- Datum: the corner where a belt rising at 30° turns level at the conveyor's head, on its underside; x forward, y up, z from the belt's middle.
- The part keeps goods on the belt over this level end, until they fall off.
- Belt: top at y 3, edge at z 250, running over a nose roller (axis x 13.4, y −50, 100 mm diameter) and an end roller at x 180 with a new belt, which moves out to x 225 as the belt stretches.
- Frame: a level flange at y 5, z 271 to 307, with M8 nuts below it at x 50 and 160, z 294.
- The sloping guide before it has its inner face at z 215 and ends on the line (−1, 3) to (−56, 88). Its rim is 40 mm wide with a 17 mm lip, and is cut square to the slope, from (−59, 86) down to (−51, 71).
- Light side push from loose goods; hosed down.
- 60 a year, this hand.

Nothing needs welding here, so I use 3 mm galvanised sheet, laser cut and folded, and skip the zinc bath.

The wall stands at z 215 and rises to y 88, where a 40 mm rim with a 17 mm lip continues the sloping guide's edge. The wall's rear end is cut along the shared mitre. The rim is cut square at x −49, which leaves a wedge between the two rims, about 1 mm wide at the foot of the lips and 10 mm at the top.

At the foot the sheet folds outward into a shelf that reaches z 307. It lies on the frame's flange at y 5, so it passes 2 mm over the belt's margin, and two 9 mm holes take the bolts. The shelf starts at x 20; before it a small toe follows the belt over the nose roller and closes the corner.

The wall ends at x 205. That is 25 mm beyond the end roller's axis with a new belt, but 20 mm short of it once the roller is right out; I accept that short open stretch.

CAD program (CadQuery, mm):

```python
"""Nose guide near. x and y are the brief's; z = 0 is the wall's inner face, 215 mm from the belt's middle."""

from math import cos, radians, sin, tan
import cadquery as cq

SHEET = 3
RIM_R = 6
RIM = RIM_R + SHEET
M8 = 9
SLOPE = 30
INSIDE = 268  # from the middle to the rails
OUTSIDE = INSIDE + SHEET
ROLLER_D = 100
NOSE_TOP = 5
NOSE_FLANGE = 36
NOSE_FOLD = 20
NOSE_BOLTS, NOSE_BOLT_AT = (50, 160), 294
GUIDE_AT, GUIDE_FLANGE, GUIDE_LIP, GUIDE_GAP = 215, 40, 17, 5  # each guide covers 35 mm of the belt's margin
GUIDE_H = {"infeed": 134, "rise": 104, "nose": 88}
GUIDE_END = 205


def tan_(angle):
    return tan(radians(angle))


ROLLER_R = ROLLER_D / 2
NOSE_ROLLER = cq.Vector(ROLLER_R * tan_(SLOPE / 2), -ROLLER_R)
CREST = NOSE_ROLLER + cq.Vector(
    -sin(radians(SLOPE / 2)), cos(radians(SLOPE / 2))
) * (ROLLER_R + GUIDE_GAP)  # where the guides' lower edges meet
NOSE_MITRE = cq.Vector((GUIDE_H["nose"] - GUIDE_H["rise"] / cos(radians(SLOPE))) / tan_(SLOPE), GUIDE_H["nose"])

height = GUIDE_H["nose"]
top, foot, start = height - RIM, NOSE_TOP + 2 * SHEET, NOSE_MITRE.x + RIM * tan_(SLOPE)

toe = [
    (CREST.x, CREST.y),
    (NOSE_ROLLER.x, GUIDE_GAP),
    (NOSE_FOLD - SHEET, GUIDE_GAP),
    (NOSE_FOLD - SHEET, foot),
]  # follows the belt over the roller
wall = (
    cq.Workplane("XY")
    .polyline([*toe, (GUIDE_END, foot), (GUIDE_END, top), (start, top)])
    .close()
    .extrude(SHEET)
)

# upper flange and its lip
lip = (
    cq.Workplane("YZ", origin=(start + 1, 0, 0))
    .moveTo(top, 0)
    .radiusArc((height, RIM), -RIM)
    .lineTo(height, GUIDE_FLANGE - RIM)
    .radiusArc((top, GUIDE_FLANGE), -RIM)
    .lineTo(height - GUIDE_LIP, GUIDE_FLANGE)
    .lineTo(height - GUIDE_LIP, GUIDE_FLANGE - SHEET)
    .lineTo(top, GUIDE_FLANGE - SHEET)
    .radiusArc((height - SHEET, GUIDE_FLANGE - RIM), RIM_R)
    .lineTo(height - SHEET, RIM)
    .radiusArc((top, SHEET), RIM_R)
    .close()
    .extrude(GUIDE_END - start - 1)
)

# bolting flange
flange_top = OUTSIDE + NOSE_FLANGE - GUIDE_AT
flange = (
    cq.Workplane("YZ", origin=(NOSE_FOLD, 0, 0))
    .moveTo(foot, 0)
    .radiusArc((NOSE_TOP, 2 * SHEET), 2 * SHEET)
    .lineTo(NOSE_TOP, flange_top)
    .lineTo(NOSE_TOP + SHEET, flange_top)
    .lineTo(NOSE_TOP + SHEET, 2 * SHEET)
    .radiusArc((foot, SHEET), -SHEET)
    .close()
    .extrude(GUIDE_END - NOSE_FOLD)
)

bolts = (
    cq.Workplane("XZ", origin=(0, NOSE_TOP, 0))
    .pushPoints([(x, NOSE_BOLT_AT - GUIDE_AT) for x in NOSE_BOLTS])
    .circle(M8 / 2)
    .extrude(10, both=True)
)

result = wall.union(lip).union(flange).cut(bolts)
```
